A crutch's saddle stem slides in a cup inside the upper tube. The cup is split along its axis; this is the half on the outer side, and it holds the cup in the tube and carries the spring.

Heights run down from the tube's rim.

- Tube: 30 mm outside, 28 mm bore, bending away from 74 mm down. Keyhole: 7.5 mm, centred 23 mm down, with a notch 2.5 mm wide that runs up to 6 mm above that centre.
- Stem: 23.4 mm, sliding 32 mm. A lug 5 mm wide and 4 mm high, out to 13.2 mm from the axis, starts 45 mm down and must swing 10° each way.
- Behind the keyhole the raised stem has a window 8.8 mm wide, from 8.5 to 41 mm down.
- Spring: 17.8 mm across, standing 86 mm down, pressing with up to 700 N together with its bumper.
- The other half can support a floor from below.
- Thumb release, no tools; click-in return.
- 30,000 a year.

The spring's load must not pull on the seam, so the whole floor, a 22 mm disc 4 mm thick, belongs to this half. Its free edge reaches across to rest on the other one.

Acetal suits both the dry slide and the springy release, and is injection moulded. The wall is about 2 mm, bored 23.65 mm for the stem, with a lip that hangs on the tube's rim. Below, the outside narrows to follow the bend. A 9.5 mm slot takes the lug and its swing.

The stud stands on a tab 4.8 mm wide, freed by a slit, that is rooted 17.5 mm below it. Pressing it 1.3 mm clears the tube, with a strain of 1.5 × 2.1 × 1.3 / 17.5² = 1.3%. The stem's window gives the tab room. The stud's lower edge is a ramp, so it clicks back in.

Tongues 1.5 mm high run down both seams and melt into the other half in ultrasonic welding.

CAD program (CadQuery, mm):

```python
"""Spring block. The origin is where the saddle pivots on the raised stem, 40 mm above the tube's rim; z points up, and -y to the outer side."""

import cadquery as cq

LEAST_DRAFT = 0.6
MAIN_D = 36
TUBE_D = 30
TUBE_WALL = 1
TUBE_BORE = TUBE_D - 2 * TUBE_WALL
STUD_DOWN, KEYHOLE_D, NOTCH_W, NOTCH_UP = 23, 7.5, 2.5, 6  # the keyhole for the saddle's release stud
PLAY = 0.25  # of the stem in the cup, on the diameter
STROKE = 32
FLANGE_Z = -3
FLANGE_T = 3.5
FLANGE_R, MOUTH = 1.5, 1  # the fillet under the stem's flange, which lands on the cup's lip at full stroke, and the depth of the cup's chamfer, which clears that fillet
STEM_D = 23.4
STEM_END = -90
SLOT_W = 9.5
SLOT_Z = -85
SLOT_CORNER = 2
LUG_H = 4
CUP_D, CUP_LIP, CUP_TIP, CUP_SEAT = TUBE_BORE - 0.2, 1.5, 25, -126
FLOOR_D = 22
FLOOR_T = 4
LEDGE_T = 3
SEAM_H = 1.5
SEAM_LEAD = 0.4
SEAM_TIGHT = 0.2
CATCH_W, CATCH_L, CATCH_SLIT = 4.8, 17.5, 1.7  # the stud's springy tab, which dips into the stem's window at any swivel
STUD_PLAY, STUD_PROUD, STUD_DIMPLE = 0.4, 0.3, 3
SPRING_D = 17.8
NECK_Z = FLANGE_Z - FLANGE_T
TUBE_TOP = NECK_Z - STROKE - CUP_LIP
STUD_Z = TUBE_TOP - STUD_DOWN
CUP_KNEE = STEM_END - STROKE - 0.5
CUP_END = CUP_SEAT - FLOOR_T - LEDGE_T


def cup():
    """Both halves, without the floor. It narrows where the tube begins to bend."""
    bore, outer, lip, seat = (STEM_D + PLAY) / 2, CUP_D / 2, TUBE_TOP + CUP_LIP, SPRING_D / 2 + 0.3
    shell = (
        cq.Workplane("XZ")
        .polyline([
            (seat, CUP_END), (CUP_TIP / 2, CUP_END + 0.1), (outer - 0.4, CUP_KNEE), (outer, CUP_KNEE + 12), (outer, TUBE_TOP),
            (TUBE_D / 2, TUBE_TOP), (TUBE_D / 2, lip - 0.2), (bore + FLANGE_R, lip), (bore, lip - MOUTH), (bore, CUP_KNEE), (seat, CUP_SEAT + 0.5),
        ])
        .close()
        .revolve(360, (0, 0, 0), (0, 1, 0))
    )
    slot_h = STROKE + LUG_H + SLOT_CORNER + 0.3
    slot = (
        cq.Workplane("XZ", origin=(0, 0, SLOT_Z - slot_h / 2))
        .rect(SLOT_W, slot_h)
        .extrude(CUP_D, both=True)
        .edges("|Y").edges("<Z")
        .fillet(SLOT_CORNER)
    )
    return shell.cut(slot)


def cup_floor():
    """The spring's seat, a disc that thins toward the far side."""
    disc = cq.Workplane("XY").circle(FLOOR_D / 2).extrude(CUP_END)
    return (
        cq.Workplane("ZX", origin=(0, -FLOOR_D / 2, CUP_SEAT - FLOOR_T / 2))
        .rect(FLOOR_T, 2 * FLOOR_D)
        .extrude(FLOOR_D + 1, taper=LEAST_DRAFT)
        .intersect(disc)
    )


def near_side(height, tight=0):
    """The near half's share of the cup. Its tongues, the inner half of the wall, run down both sides into the floor."""
    middle = (STEM_D + PLAY + CUP_D) / 4
    edge = [(middle, TUBE_TOP - 5), (middle - 0.2, CUP_KNEE), (FLOOR_D / 2 + 0.7, CUP_SEAT - FLOOR_T + 0.5)]
    share = cq.Workplane("XY").box(MAIN_D, MAIN_D, -2 * CUP_END).translate((0, -MAIN_D / 2, CUP_END))
    for wider, deep in ((0, height), (tight, height - SEAM_LEAD)):
        outline = [(-x - wider, z) for x, z in edge] + [(x + wider, z) for x, z in edge[::-1]]
        share = share.union(cq.Workplane("XZ").polyline(outline).close().extrude(-deep))
    return share


def release_stud():
    """It fills the keyhole; its lower edge is a ramp that rides over the tube's rim."""
    r, root, face = (KEYHOLE_D - STUD_PLAY) / 2, CUP_D / 2 - 0.75, TUBE_D / 2 + STUD_PROUD
    notch = (
        cq.Workplane("XZ")
        .rect(NOTCH_W - STUD_PLAY, NOTCH_UP - STUD_PLAY / 2, centered=(True, False))
        .extrude(TUBE_D)
    )
    ring = (
        cq.Workplane("XZ")
        .polyline([(root, -r), (CUP_D / 2, -r), (face, -r / 4), (face, NOTCH_UP), (root, NOTCH_UP)])
        .close()
        .revolve(360, (0, 0, 0), (0, 1, 0))
    )
    dimple = cq.Workplane("XZ", origin=(0, 0.5 - face, 0)).circle(STUD_DIMPLE / 2).extrude(1)
    return cq.Workplane("XZ").circle(r).extrude(TUBE_D).union(notch).intersect(ring).cut(dimple)


# the slit round the stud's tab
tab_foot = cq.Workplane("XZ", origin=(0, 0, STUD_Z - CATCH_L))
tab = tab_foot.rect(CATCH_W, CATCH_L + NOTCH_UP + 0.5, centered=(True, False)).extrude(CUP_D)
slit = (
    tab_foot
    .rect(CATCH_W + 2 * CATCH_SLIT, CATCH_L + NOTCH_UP + 0.5 + CATCH_SLIT, centered=(True, False))
    .extrude(CUP_D)
    .cut(tab)
)

result = (
    cup()
    .intersect(near_side(SEAM_H, SEAM_TIGHT))
    .union(cup_floor())
    .cut(slit)
    .union(release_stud().translate((0, 0, STUD_Z)))
)
```
